A four-pole, 400 W crane motor runs at about 1,400 rpm on 50 Hz and often starts under load. This part carries the current induced in its rotor. Positions are from the rotor's axis and from the end faces of its laminated core.

- Core: 79.3 mm across, 55 mm long, 24 mm bore. It has 22 closed slots, each running from 25 to 38.8 mm radius, rounded at both ends and widening outward from about 2 to 5 mm. They twist by 15 degrees over the length.
- The conductor must fill every slot and join all of them at both ends.
- The finished rotor slides in through an 80 mm stator bore.
- At the front a bearing housing, 47 to 59 mm across, stands 10 mm from the core. At the rear another, 46 mm across, stands 11 mm away.
- High starting torque matters more than the last bit of efficiency.
- Yearly need: 3,000.

Closed, twisted slots can't take loose bars, so the cage is die cast straight into the core, bars and end rings in one shot. A380 resists current more than pure aluminium does, and that raises the starting torque. The price is slip: 400 W x 100 / 1,400 makes about 29 W of heat in the rotor at full load.

Each ring runs from 48 to 78 mm across, so it covers the whole end of every bar and still passes the stator bore with 1 mm to spare all round. It is 8 mm long, which leaves 2 mm to the front bearing housing.

With 22 bars and four poles a ring carries about 1.8 times the current of one bar. A bar has 48 mm², so equal loading would need 85 mm²; the ring has about 115 and runs cooler than the bars. The rings narrow by 1 mm toward their free ends, as draft for the die, and their edges are rounded by 1 mm.

The model, in FreeCAD:

```python
"""Rotor cage."""

import math
import FreeCAD as App
import Part
from FreeCAD import Vector

STACK_L = 55
BARS, BAR_IN, BAR_OUT, SKEW, RING_L, RING_D, RING_BORE = 22, (26, 1), (36.3, 2.5), 15, 8, 78, 48  # pear-shaped bars leave parallel teeth


def polar(r, degrees):
    return Vector(r * math.cos(math.radians(degrees)), r * math.sin(math.radians(degrees)), 0)


def slot_outline(inner, outer):
    """The outline of a belt round two discs (place on x, r)."""
    (x1, r1), (x2, r2) = inner, outer
    c1, c2 = Vector(x1, 0, 0), Vector(x2, 0, 0)
    way = math.degrees(math.acos((r1 - r2) / (x2 - x1)))
    in_low, in_high = c1 + polar(r1, -way), c1 + polar(r1, way)
    out_low, out_high = c2 + polar(r2, -way), c2 + polar(r2, way)
    return Part.Wire([
        Part.LineSegment(in_low, out_low).toShape(),
        Part.Arc(out_low, c2 + polar(r2, 0), out_high).toShape(),
        Part.LineSegment(out_high, in_high).toShape(),
        Part.Arc(in_high, c1 + polar(r1, 180), in_low).toShape(),
    ])


def rotor_bars():
    spine = Part.Wire([Part.makeLine(Vector(0, 0, 0), Vector(0, 0, STACK_L))])
    helix = Part.makeHelix(STACK_L * 360 / SKEW, STACK_L, 1)
    sweep = Part.BRepOffsetAPI.MakePipeShell(spine)
    sweep.setAuxiliarySpine(helix, True, 0)
    sweep.add(slot_outline(BAR_IN, BAR_OUT), False, False)
    sweep.build()
    sweep.makeSolid()
    bar = sweep.shape()
    return [bar.rotated(Vector(0, 0, 0), Vector(0, 0, 1), k * 360 / BARS) for k in range(BARS)]


def end_ring(z, way):
    base, axis = Vector(0, 0, z), Vector(0, 0, way)
    ring = Part.makeCone(RING_D / 2, (RING_D - 1) / 2, RING_L, base, axis)
    ring = ring.cut(Part.makeCone(RING_BORE / 2, (RING_BORE + 1) / 2, RING_L, base, axis))
    rims = [e for e in ring.Edges if abs(e.CenterOfMass.z - (z + way * RING_L)) < 1e-4]
    return ring.makeFillet(1, rims)


def end_rings():
    return [end_ring(z, way) for z, way in ((0, -1), (STACK_L, 1))]


bottom, top = end_rings()
cage = bottom.fuse([top] + rotor_bars())

result = cage
Part.show(result)
```
